We need 25 a year of the moving half of a robot's adjustable cross beam. It carries a measuring wheel at its left end and travels 500 mm through a 120 mm carriage made for a 40 × 40 mm section. There, a 45° ramp pushes on its lower rear edge and wedges it up against a brass gib, whose 7.4 mm tongue runs along its top. A clamp bar pulls from the rear.

From the beam's left end, a wheel bracket covers the underside to 101 mm, and a hitch must be adjustable along the underside beyond it. Two leads, 5 and 4 mm thick, come up from a drag chain at about 623 mm and go down again at 155 and, into a well in the bracket, 85 mm; their plugs must pass. The thicker lead's plug is 10 × 9.1 mm over its latch and 15 mm long. An 8 mm stop plate closes the right end, 708 mm from the left. Bending reaches about 23 N m where the beam enters the carriage.

Each face has a job along its whole length, which suits slotted profile: gib tongue above, clamp bar behind, hitch below, leads in front. I saw 40 × 40 mm 6063-T6 profile to 708 mm.

A 3 mm bevel along the lower rear edge gives the ramp a flat to push on instead of a corner. Three notches, 24 mm long and 9 mm deep from the front face, are milled 16 mm up from below, where they open into the front slot. Closed windows 7 mm wide would pass the leads but not the plugs: the thicker lead's plug is 9.1 mm over its latch, 2.1 mm too much. Instead, the leads are laid in from the front with their plugs on, the thinner one as the bracket is fitted. The notches at 155 and 623 mm run into the carriage, which would catch a lead that bulges out, so a rubber block, slit for the leads, is pressed into each after them, just below the front face. The right end's core hole is tapped M8 for the stop plate, and two M3 threads at 590 and 602 mm hold the chain's foot.

At the widest track the last notch sits at the carriage's mouth, where bending peaks. Counting only the three corners left there, the second moment is about 43,000 mm⁴, and 23,000 × 25.5/43,000 gives 14 MPa. That is low for this alloy.

The model, in build123d:

```python
"""Sliding beam."""

from dataclasses import dataclass
from build123d import *

FACES = {"+X": (1, 0, 0), "-X": (-1, 0, 0), "+Y": (0, 1, 0), "-Y": (0, -1, 0), "+Z": (0, 0, 1), "-Z": (0, 0, -1)}
COARSE = {3: 0.5, 4: 0.7, 5: 0.8, 6: 1, 8: 1.25, 10: 1.5}
CLEARANCE = {3: 3.4, 4: 4.5, 5: 5.5, 6: 6.6, 8: 9}  # ISO 273 medium
COUNTERBORE = {3: 6.5, 4: 8, 5: 10, 6: 11, 8: 15}
COUNTERSINK = 2.24  # head of ISO 10642, in diameters
LEAD_IN = 0.5
REAMER_STOCK, REAMER_ROOM = 0.2, 1


@dataclass
class Holes:
    """Like holes that enter a piece from one side; 'at' holds the middles of their mouths."""
    kind: str  # drilled, clear, counterbored, countersunk, tapped, reamed or bored
    size: float  # the hole's diameter, or the screw's
    face: str
    at: list
    depth: float
    blind: bool = False
    sink: float = 0  # depth of the counterbore
    fine: float = 0  # pitch, where it is not the coarse one

    @property
    def pitch(self):
        return self.fine or COARSE[self.size]

    @property
    def drill(self):
        """Diameter and depth of the drilled hole."""
        if self.kind == "tapped":
            return round(self.size - self.pitch + 0.01, 1), self.depth + 3 * self.pitch * self.blind
        if self.kind == "reamed":
            return self.size - REAMER_STOCK, self.depth + REAMER_ROOM * self.blind
        return (self.size if self.kind in ("drilled", "bored") else CLEARANCE[self.size]), self.depth

    @property
    def wall(self):
        """Radius and height along the wall, from the mouth down."""
        r, (core, bottom) = self.size / 2, self.drill
        core /= 2
        if self.kind == "counterbored":
            wide = COUNTERBORE[self.size] / 2
            mouth = [(wide, 0), (wide, -self.sink), (core, -self.sink)]
        elif self.kind == "countersunk":
            mouth = [(r * COUNTERSINK, 0), (core, core - r * COUNTERSINK)]
        elif self.kind in ("reamed", "bored"):
            lead = LEAD_IN if self.size > 8 else 0.3
            mouth = [(r + lead, 0), (r, -lead)]
        else:
            mouth = [(r if self.kind == "tapped" else core, 0)]
        if self.kind not in ("tapped", "reamed"):
            return mouth + [(core, -bottom)]
        return mouth + [(r, -self.depth)] + [(core, -self.depth), (core, -bottom)] * self.blind


def oblong(x0, x1, y0, y1, radius=0):
    return [(x0, y0, radius), (x1, y0, radius), (x1, y1, radius), (x0, y1, radius)]


def quartered(corners):
    """The corners, and their copies a quarter, a half and three quarters of a turn on."""
    return [(x * c - y * s, x * s + y * c, *r) for c, s in ((1, 0), (0, 1), (-1, 0), (0, -1)) for x, y, *r in corners]


TRACK = 1300
TRACK_MOST = 1500
DISC_T = 6
HUB_OUT = 22
HUB_X = TRACK / 2 - DISC_T / 2 - HUB_OUT
BEAM = 40
HALF = BEAM / 2
SLOT, SLOT_LIP, SLOT_DEPTH, SLOT_WIDE, SLOT_FLOOR = 8.2, 4.5, 12.3, 20, 9.4
BEAM_CORE = 6.8
DUCT, DUCT_WALL = 5.5, 3  # the ducts in the corners
DUCT_AT = HALF - DUCT_WALL - DUCT / 2
SLOT_SIDE = [(HALF, SLOT / 2, 0.5), (HALF - SLOT_LIP, SLOT / 2, 0.4), (HALF - SLOT_LIP, SLOT_WIDE / 2, 0.5), (HALF - 7, SLOT_WIDE / 2, 0.5), (HALF - SLOT_DEPTH, SLOT_FLOOR / 2, 0.5)]
BEAM_OUTLINE = quartered([(x, -y, r) for x, y, r in SLOT_SIDE] + SLOT_SIDE[::-1] + [(HALF, HALF, 3)])
BEAM_DUCTS = [oblong(u - DUCT / 2, u + DUCT / 2, v - DUCT / 2, v + DUCT / 2, 1) for u, v in quartered([(DUCT_AT, DUCT_AT)])]
SLIDER_BEVEL = 3  # along the sliding beam's lower rear edge, which rides on the carriage's ramp
END_CAP_T = 4
SLIDER_X, SLIDER_L = END_CAP_T - HUB_X, 708
SLIDER_END_HOLE = Holes("tapped", 8, "+X", [(SLIDER_L, 0, 0)], 20)
CHAIN_PITCH = 15
CHAIN_BEND_X = -149
CHAIN_R = 20
CHAIN_PIN_X = -5
CHAIN_SPARE = CHAIN_PITCH + 3  # the bend moves half as far as the beam, and at the widest track so much of the upper run still lies straight
CHAIN_END_X = CHAIN_BEND_X + CHAIN_R + (TRACK_MOST - TRACK) / 2 + CHAIN_SPARE - CHAIN_PIN_X
FOOT_SCREWS = (-25, -13)  # from the chain's moving end
SLIDER_FOOT_HOLES = Holes("tapped", 3, "-Z", [(CHAIN_END_X + x - SLIDER_X, DUCT_AT, -HALF) for x in FOOT_SCREWS], DUCT_WALL + 1)
CABLE_NOTCH_L, CABLE_NOTCH_W, CABLE_NOTCH_R, CABLE_NOTCH_DEPTH = 24, 9, 3.5, 16  # open to the front, where the leads are laid in with their plugs on
CABLE_NOTCHES_X = (85, 155, CHAIN_END_X + 8 - SLIDER_X)  # to the socket, to the motor, and from the chain
SLIDER_CABLE_NOTCHES = [[(x - CABLE_NOTCH_L / 2, HALF + 1), (x - CABLE_NOTCH_L / 2, HALF - CABLE_NOTCH_W, CABLE_NOTCH_R),
                         (x + CABLE_NOTCH_L / 2, HALF - CABLE_NOTCH_W, CABLE_NOTCH_R), (x + CABLE_NOTCH_L / 2, HALF + 1)] for x in CABLE_NOTCHES_X]


def on(face, at=(0, 0, 0)):
    """The place at a point, with z along a face's normal."""
    return Plane(at, x_dir=(0, 1, 0) if face[1] == "X" else (1, 0, 0), z_dir=FACES[face]).location


def outline(corners, plane=Plane.XY):
    """A sketch through corners (x, y[, radius])."""
    points = [c[:2] for c in corners]
    if sum(a[0] * b[1] - a[1] * b[0] for a, b in zip(points, points[1:] + points[:1])) < 0:
        points.reverse()
    with BuildSketch(plane) as sketch:
        Polygon(*points, align=None)
        for x, y, *radius in corners:
            if radius and radius[0]:
                fillet(sketch.vertices().sort_by_distance((x, y, 0))[0], radius[0])
    return sketch.sketch


def spin(corners, mode=Mode.ADD):
    """Revolves corners (radius, z[, corner radius]) about z."""
    return revolve(outline(corners, Plane.XZ), Axis.Z, mode=mode)


def drill(*tables):
    for holes in tables:
        cutter = spin([(0, 0), *holes.wall, (0, holes.wall[-1][1])], Mode.PRIVATE)
        with Locations(*[on(holes.face, at) for at in holes.at]):
            add(cutter, mode=Mode.SUBTRACT)


def beam_section():
    with BuildSketch(Plane.YZ) as section:
        add(outline(BEAM_OUTLINE))
        Circle(BEAM_CORE / 2, mode=Mode.SUBTRACT)
        for duct in BEAM_DUCTS:
            add(outline(duct), mode=Mode.SUBTRACT)
    return section.sketch


with BuildPart() as beam:
    extrude(beam_section(), SLIDER_L)
    extrude(outline([(-HALF, -HALF), (SLIDER_BEVEL - HALF, -HALF), (-HALF, SLIDER_BEVEL - HALF)], Plane.YZ), SLIDER_L, mode=Mode.SUBTRACT)
    for notch in SLIDER_CABLE_NOTCHES:
        extrude(outline(notch, Plane.XY.offset(-HALF)), CABLE_NOTCH_DEPTH, mode=Mode.SUBTRACT)
    drill(SLIDER_END_HOLE, SLIDER_FOOT_HOLES)

result = beam.part
```
